A drone's rotor arm folds for transport. Design the moving half of its joint. Measure x outward along the arm from the hinge, and y sideways toward it.

- The hinge is vertical at y = 23, a 6 mm plain shoulder between lugs 28.4 mm apart.
- Folding must stop at 113°, against a face of the fixed half at x = −9.
- The arm is a carbon tube, 35 mm outside and 32 mm inside, starting at x = 14. Three leads run through it.
- A locking sleeve slides along the arm. Its bore is a cone, 46.1 mm across at x = 16.5, where the sleeve begins, and 42.6 mm at x = 48, then a 42.6 mm land, then an M42 × 2 thread from x = 56.5. It must not loosen in vibration.
- The fixed half is a full ring as far as x = 11.8, open only for the knuckle. From there to x = 47.8 it fills the cone's side away from the hinge, bored to clear the tube by at least 0.7 mm; the halves meet on faces leaning 30° from vertical, toward the hinge at top and bottom. At x = 30 these faces pass y = 0 at 20.6 mm above and below the arm's axis, and they run 3° off the arm's line, away from the hinge as x grows.
- Thrust of 150 N acts 437 mm out.
- Rain and dust; 18,000 a year.

Thrust puts 66 N m on the joint, so the carbon tube should run as deep into it as it can. It is seated from x = 14 to 65, 51 mm, though only half-round as far as x = 48, and stops on two small tabs. It therefore backs up the wall under the O-ring groove, which is only 2 mm thick.

The part is moulded in PA6-GF30, then bored, grooved and threaded on a lathe, because draft would spoil both fit and thread. The 35.2 mm bore leaves 0.1 mm all round for glue, and two countersunk rivets back the bond up.

The thread is 11 mm long. Beside it, a groove for a 39 × 2 mm O-ring squeezes the cord 15% against the sleeve's land; that drag stops loosening. The groove is also the thread's run-out.

The knuckle is 28 mm high, with three slots that keep its walls even. The slots are 12 mm deep and without draft would grip their cores, so they open by 0.55° a side, from 3 mm at the bottom to 3.2 mm at the mouth. A heel beside it meets the fixed half at 113°.

The model, in build123d:

```python
"""Outer fitting."""

import math
from functools import cache
from build123d import *

SEAT_DRAFT = 0.55
CABLE_BORE = 29
TUBE = 35
TUBE_WALL = 1.5
FITTING_HALF = 20.6
PIVOT_Y, FOLD = 23, 113
KNUCKLE_R, KNUCKLE_HALF, HEEL = 8.5, 14, 9
LUG_TOP = 25
HINGE_D = 6
HINGE_HOLE = HINGE_D + 0.1
OUTER_SEAT = TUBE + 0.2
SEAT_LEAD_IN = 0.5
JOINT_FACE, TONGUE_END = 12, 48  # the tongue carries the arm's bending into the sleeve
CONE_D, SPLIT_WEDGE, SPLIT_V = (46.6, 42.6), 3, 30
RING_GROOVE_D = 39.2
RING_GROOVE_W = 3
THREAD_D = 42
THREAD = (52.5, 63.5)
THREAD_PLAY = 0.2
FITTING_END, TUBE_SEAT = 65, 14
RIVET_X = 30
RIVET_SIDES = (-125, -55)
RIVET_HEAD = 7.5
RIVET_HOLE = 4.1
RIVET_SUNK = 0.5
CUT, KEEP = Mode.SUBTRACT, Mode.INTERSECT


def tan(degrees):
    return math.tan(math.radians(degrees))


def polar(r, degrees):
    return r * math.cos(math.radians(degrees)), r * math.sin(math.radians(degrees))


def turn(point, degrees):
    (c, s), (x, y) = polar(1, degrees), point
    return x * c - y * s, x * s + y * c


def outline(points, plane=Plane.XY, r=0):
    with BuildSketch(plane) as s:
        with BuildLine():
            Polyline(*points, close=True)
        make_face()
        if r:
            fillet(s.vertices(), r)
    return s.sketch


def discs(d, plane=Plane.XY, at=((0, 0),)):
    with BuildSketch(plane) as s:
        with Locations(*at):
            Circle(d / 2)
    return s.sketch


def station(x):
    return Plane.YZ.offset(x)


def spun(profile, arc=360):
    """A solid round z from points (radius, z); a part turn is centred on +x."""
    with BuildPart() as p:
        revolve(outline(profile, Plane.XZ.rotated((0, 0, -arc / 2 if arc < 360 else 0))), Axis.Z, arc)
    return p.part


def spun_x(profile):
    """A solid round x from points (x, radius)."""
    with BuildPart() as p:
        revolve(outline(profile), Axis.X)
    return p.part


def cone_r(x):
    """Radius of the cone that the two fittings form together."""
    return (CONE_D[0] + (CONE_D[1] - CONE_D[0]) * (x - JOINT_FACE) / (TONGUE_END - JOINT_FACE)) / 2


@cache
def outer_side():
    """The room on the outer fitting's side of the faces where the two half cones meet. These stand in a V, so that the wedged halves can't shear."""
    x, y, flank = -JOINT_FACE, (TONGUE_END + 3 * JOINT_FACE) / 2 * tan(SPLIT_WEDGE), FITTING_HALF * tan(SPLIT_V)
    corners = [(y - flank, 0), (y + flank, -2 * FITTING_HALF), (TUBE, -2 * FITTING_HALF), (TUBE, 2 * FITTING_HALF), (y + flank, 2 * FITTING_HALF)]
    with BuildPart() as p:
        extrude(outline(corners, station(x)), 2 * TONGUE_END, dir=(1, -tan(SPLIT_WEDGE), 0))
    return p.part


@cache
def outer_fitting_room():
    """The room for the carbon tube as moulded, to be bored. The tube runs on into the tongue and stops on two tabs."""
    bore = [(x, TUBE / 2 - (FITTING_END - x) * tan(SEAT_DRAFT)) for x in (JOINT_FACE, FITTING_END)]
    with BuildPart() as p:
        add(spun_x([(JOINT_FACE, 0), *bore, (FITTING_END, 0)]))
        with BuildPart(mode=CUT):
            add(spun_x([(JOINT_FACE, CABLE_BORE / 2 + 1), (JOINT_FACE, TUBE), (TUBE_SEAT, TUBE), (TUBE_SEAT, CABLE_BORE / 2 + 1)]))
            Box(2 * TUBE, 8, 2 * TUBE, align=(Align.MIN, Align.MIN, Align.CENTER), mode=KEEP)
            split(bisect_by=Plane.XZ.offset(-2), keep=Keep.BOTTOM)
    return p.part


COMB = (-8, 0, 8)


@cache
def outer_fitting_moulding():
    r = THREAD_D / 2 + 0.1
    heel = [tuple(Vector(0, PIVOT_Y) + Vector(turn((-HEEL, t), -FOLD))) for t in (0.3, 8.5)]  # lies on the inner fitting when folded
    with BuildPart() as p:
        add(spun_x([(JOINT_FACE, 0), *[(x, cone_r(x)) for x in (JOINT_FACE, TONGUE_END)], (TONGUE_END, 0)]))
        add(outer_side(), mode=KEEP)
        add(spun_x([(TONGUE_END, 0), (TONGUE_END, r), (FITTING_END, r), (FITTING_END, 0)]))
        with BuildSketch():  # knuckle
            with Locations((0, PIVOT_Y)):
                Circle(KNUCKLE_R)
            Polygon((0, PIVOT_Y - KNUCKLE_R), (JOINT_FACE + 0.6, PIVOT_Y - KNUCKLE_R), (JOINT_FACE + 0.6, PIVOT_Y), heel[1][:2], heel[0][:2], (0, PIVOT_Y + KNUCKLE_R - 0.3), align=None)
        extrude(amount=KNUCKLE_HALF, both=True, taper=0.7)
        with BuildSketch(Plane.XZ.offset(4 - PIVOT_Y)):  # combed, for an even wall; the slots widen toward +y, where their cores draw
            with Locations(*[(-10, z) for z in COMB]):
                Rectangle(JOINT_FACE + 7.5, 3, align=(Align.MIN, Align.CENTER))
        extrude(amount=-20, taper=-SEAT_DRAFT, mode=CUT)
        add(outer_fitting_room(), mode=CUT)
    return p.part


MALE_D = THREAD_D - THREAD_PLAY
RING_GROOVE = (THREAD[0] - RING_GROOVE_W, THREAD[0])  # it is the thread's run-out too
RIVET_SEAT_R = cone_r(RIVET_X) - RIVET_SUNK
RIVET_SEATS = [Rot(side, 0, 0) * Pos(RIVET_X, 0, RIVET_SEAT_R) for side in RIVET_SIDES]  # the top of each head
RIVET_GRIP = RIVET_SEAT_R - TUBE / 2 + TUBE_WALL

r, bore, groove, run_in = MALE_D / 2, OUTER_SEAT / 2, RING_GROOVE_D / 2, FITTING_END - THREAD[1]
with BuildPart() as p:
    add(outer_fitting_moulding())
    add(spun_x([(RING_GROOVE[0], TUBE), *[(x, groove) for x in RING_GROOVE], (THREAD[0], r), (THREAD[1], r), (FITTING_END, r - run_in), (FITTING_END, TUBE)]), mode=CUT)
    add(spun_x([(TUBE_SEAT, 0), (TUBE_SEAT, bore), (FITTING_END - SEAT_LEAD_IN, bore), (FITTING_END, bore + SEAT_LEAD_IN), (FITTING_END, 0)]), mode=CUT)
    extrude(discs(HINGE_HOLE, at=[(0, PIVOT_Y)]), LUG_TOP, both=True, mode=CUT)
    with Locations(*RIVET_SEATS):
        add(spun([(0, -RIVET_GRIP), (RIVET_HOLE / 2, -RIVET_GRIP), (RIVET_HOLE / 2, (RIVET_HOLE - RIVET_HEAD) / 2), (RIVET_HEAD / 2 + 1, 1), (0, 1)]), mode=CUT)

result = p.part
```
